A robot's jaw is opened by an upright screw in the back of the head. We need the nut that travels on it.

The screw has a rounded three-start thread: 13 mm outside, 9 mm at the core, 36 mm lead. The nut drives a steel cross pin, 4 mm in diameter and 80 long, grooved at its middle, whose ends run in the slots of two rockers, 33 mm to each side. The pin's centre line is level and passes 13 mm in front of the screw's axis. The pin must sit tight in the nut. Its ends also keep the nut from turning.

With the jaw shut, a gear lies below: its top face is 6 mm under the pin's centre, and its edge comes within 15 mm of the screw's axis. From there the nut rises 13.4 mm.

The motor stalls at 0.35 N m, which makes about 37 N along the screw. Ten a year, greased at assembly.

An internal three-start thread with a 36 mm lead is awkward to cut and simple to print, so the nut is sintered PA12. The thread is printed with 0.3 mm of play all round, since sintered flanks are slightly rough.

The body is a cylinder 20 mm across and 12 mm long, which leaves 3.2 mm of wall outside the thread. An arm 24 mm wide reaches forward to the pin. It runs out over the gear, so it is only 8 mm high and clears the gear by 2 mm with the jaw shut.

The pin's hole is drawn at its finished size. It is printed at 3.15 mm, which leaves 0.4 mm a side, and reamed to 3.95 mm right through the 24 mm width. That grips the pin over a long seat and keeps it square to the screw. The motor's 0.35 N m presses one end of the pin, about 35 mm out, against the end of its slot with only 10 N.

CAD program (CadQuery, mm):

```python
"""Jaw nut, placed as with the jaw shut. z runs down the screw's axis from the face of the motor's output disc, and +y points forward, to the pin:
UP and BACK in this program are down and forward in the head."""

from math import cos, pi, radians, sin
import cadquery as cq

PLAY = 0.3  # between printed pieces that move
TIGHT = 0.05  # a steel pin in a reamed nylon hole; the ridges of a grooved pin add 0.2
LEAD_IN = 0.4
THREAD_CORE, THREAD_D, THREAD_LEAD, THREAD_STARTS = 9, 13, 36, 3  # printed round thread
JAW_PIVOT = -22
JAW_LEVER = 50
JAW_SCREW_Y = 63
JAW_HORN = 4
JAW_PIN = 4


def thread(z, length, play=0):
    """The steep three-start printed thread; one crest points along +x at z = 0."""
    mean, swell, count = (THREAD_D + THREAD_CORE) / 4 + play, (THREAD_D - THREAD_CORE) / 4, 8 * THREAD_STARTS
    phase = 360 * z / THREAD_LEAD
    points = []
    for k in range(count):
        r, angle = mean + swell * cos(2 * pi * k / 8), radians(phase + 360 * k / count)
        points.append((r * cos(angle), r * sin(angle)))
    return (
        cq.Workplane("XY", origin=(0, 0, z))
        .spline(points, periodic=True, makeWire=True)
        .twistExtrude(length, 360 * length / THREAD_LEAD)
    )


middle, reach = JAW_HORN - JAW_PIVOT, JAW_SCREW_Y - JAW_LEVER
lug = (
    cq.Workplane("XY", origin=(0, (3 + reach + 4) / 2, middle))
    .box(24, reach + 4 - 3, 8)
    .edges("|X")
    .fillet(3)
)
nut = (
    cq.Workplane("XY", origin=(0, 0, middle - 6))
    .circle(20 / 2)
    .extrude(12)
    .union(lug)
    .cut(thread(middle - 6, 12, PLAY))
)

pin_d = JAW_PIN - TIGHT
result = (
    nut.copyWorkplane(cq.Workplane("YZ", origin=(12, 0, 0)))
    .pushPoints([(reach, middle)])
    .cskHole(pin_d, pin_d + 2 * LEAD_IN, 90)
)
```
